A robot vacuum carries its water tank at the tail and tips back when it is full. Please design a ballast piece for the front. It must add at least 22 kg mm of moment about the wheel axle, and weigh no more than 0.35 kg.

Measure from the axle's middle, y forward. The room on the chassis floor is 88 mm wide, from y 69 to y 98, and 34 mm high under a circuit board. A locating rim of about 2 mm will be moulded round the piece inside that room. Two M3 × 8 screws come from below through the 2 mm floor at y 83.5, 25 mm each side of the middle. It must stay put when the robot is dropped or carried on edge. The inside is dry but not sealed. Quantity: 200,000 a year.

The moment is weight times distance, and the room fixes the distance at about 83 mm, so I need some 0.3 kg in a small block. Mild steel does it: 76 × 25 × 20 mm × 7.85 g/cm³ = 0.298 kg, and 0.298 × 83.5 = 25 kg mm. Cast iron would need a pattern and machining for the same mass.

A 25 × 20 section is sawn from bar to length, and no face is milled. It stands 20 mm high and leaves 14 mm below the circuit board. Front and rear keep 2 mm each for the locating rim.

Two blind holes, 50 mm apart, are drilled 10 mm deep and tapped M3 for 8 mm. The screws reach 6 mm in, two diameters, so they don't bottom. Tumbling takes off the saw burrs, and zinc plating keeps rust off in damp air.

CAD program (build123d, mm):

```python
"""Nose weight. The origin is the middle of its underside, which lies on the chassis floor 83.5 in front of the axle; +y is forward, +z up."""

import math
from build123d import *

DRAFT = 1
TALL_DRAFT = 0.6
SIDES = (1, -1)  # right, left
WEIGHT = (76, 25, 20)
WEIGHT_SCREW_X = 25
WEIGHT_THREAD = 8


def lean(height, angle=TALL_DRAFT):
    return height * math.tan(math.radians(angle))


def centred(size):
    return -size[0] / 2, size[0] / 2, -size[1] / 2, size[1] / 2


def drafted(outline, z0, z1, angle=DRAFT):
    """An outline, full size at z0, extruded to z1 with its sides leaning in."""
    with BuildPart() as feature:
        extrude(outline.moved(Location((0, 0, z0))), z1 - z0, dir=(0, 0, 1))
        if angle:
            draft([f for f in feature.faces() if abs(f.normal_at().Z) < 0.01], Plane((0, 0, z0), z_dir=(0, 0, z1 - z0)), angle)
    return feature.part


def block(x0, x1, y0, y1, z0, z1, r=0, angle=DRAFT):
    """A wall, rib or pocket with corner radius r."""
    with BuildSketch() as outline:
        with Locations(((x0 + x1) / 2, (y0 + y1) / 2)):
            Rectangle(abs(x1 - x0), abs(y1 - y0))
        if r:
            fillet(outline.vertices(), r)
    return drafted(outline.sketch, z0, z1, angle)


def box(x0, x1, y0, y1, z0, z1, r=0):
    return block(x0, x1, y0, y1, z0, z1, r, 0)


def cone(x, y, d, z0, z1, angle=DRAFT):
    """A boss or round pocket, d across at z0."""
    base, high = Plane((x, y, z0), x_dir=(1, 0, 0), z_dir=(0, 0, z1 - z0)), abs(z1 - z0)
    return Solid.make_cone(d / 2, d / 2 - lean(high, angle), high, base) if angle else Solid.make_cylinder(d / 2, high, base)


def rod(x, y, d, z0, z1):
    return cone(x, y, d, z0, z1, 0)


with BuildPart() as weight:
    add(box(*centred(WEIGHT), 0, WEIGHT[2]))
    add([rod(side * WEIGHT_SCREW_X, 0, d, 0, deep) for side in SIDES for d, deep in ((3, WEIGHT_THREAD), (2.5, WEIGHT_THREAD + 2))], mode=Mode.SUBTRACT)

result = weight.part
```
